On each side of a truck's reach carriage, an upright plate carries the mast and a cheek plate beside it carries the rollers. Near the front nothing joins them yet. This part must pass the roller's force from cheek to upright. One per side, 300 a year.

Right-hand side shown, the left is its mirror; x forward, y outward from the centreline, z up from the floor.
- Upright: outer face y = 385, front edge x = 923, from z = 70 to well above 240.
- Cheek: inner face y = 432, z 70 to 240, running on to x = 965. It is 25 mm thick. The front roller's pin is welded into a 40 mm bore right through it, at x = 905, z = 165.5, and ends 9 mm short of the inner face.
- Front roller: on the cheek's outer side at x = 905, z = 165.5, its middle at y = 473. It pushes up with 28 kN at worst.

The next joint between the two plates is 215 mm further back. Both are S355. Load changes with every pallet.

The shortest way for the force is straight across the 47 mm gap, right beside the roller. So this is a plain rectangle, 47 × 170 mm, standing crosswise at x = 893 to 913. Its front face lies 10 mm behind the upright's front edge, where a welder can reach it. Flush with that edge, it would leave no ledge for a fillet on the upright at the front, only at the back, and the bending would put 26 × 20 / 5.7 = 91 MPa into that one fillet, twice what the pair bears. The 10 mm leave room for an 8 mm fillet.

It fills the cheek's whole height. At 20 mm thick the shear is 28,000 / (20 × 170) = 8 MPa. The roller's middle stands 88 mm out from the upright, which adds a bending moment of 2.5 kN m, or about 26 MPa. These are low on purpose: the load repeats with each pallet, and the welds along the edges are weaker in fatigue than the plate.

The bore for the roller's pin interrupts the welds on the cheek by up to 40 mm. Two 8 mm fillets have throats of 5.7 mm each, so over the 130 mm that remain their shear is 28,000 / (2 × 5.7 × 130) = 19 MPa, still low. On the upright they run the full 170 mm, but there the bending puts 26 × 20 / (2 × 5.7) = 46 MPa into them. Fillets pulled crosswise bear 36 MPa two million times, and so 46 MPa about a million times: 200 worst loads a day for 13 years.

The web stands across the bore, and the upright covers it from 47 mm away. So the pin must be welded in from the cheek's inner side before the cheek is set beside the upright.

Without it, the cheek's front would hang on the joint 215 mm behind and twist under the roller. S355 matches the neighbours. The piece is laser-cut, without holes or bends, and fits either side.

The part in CadQuery (millimetres):

```python
"""Reach web. x and z are as in the brief; y = 0 is the middle of the gap, 408.5 mm from the truck's centreline."""

import cadquery as cq

GROUND = 70
LEG_TOP = 240
LEG_IN = 460
RAIL_GAP = 3
CHEEK_T = 25
REACH_HALF = LEG_IN - RAIL_GAP
UPRIGHT_Y = 345
UPRIGHT_T = 40
BLOCK_L = 120
MAST_X = 863
WELD_LEDGE = 10  # bears the front fillet on the upright

web = cq.Workplane("XY", origin=(MAST_X + BLOCK_L / 2 - WELD_LEDGE - 20, 0, GROUND)).box(
    20,
    REACH_HALF - CHEEK_T - UPRIGHT_Y - UPRIGHT_T,
    LEG_TOP - GROUND,
    centered=(False, True, False),
)

result = web
```
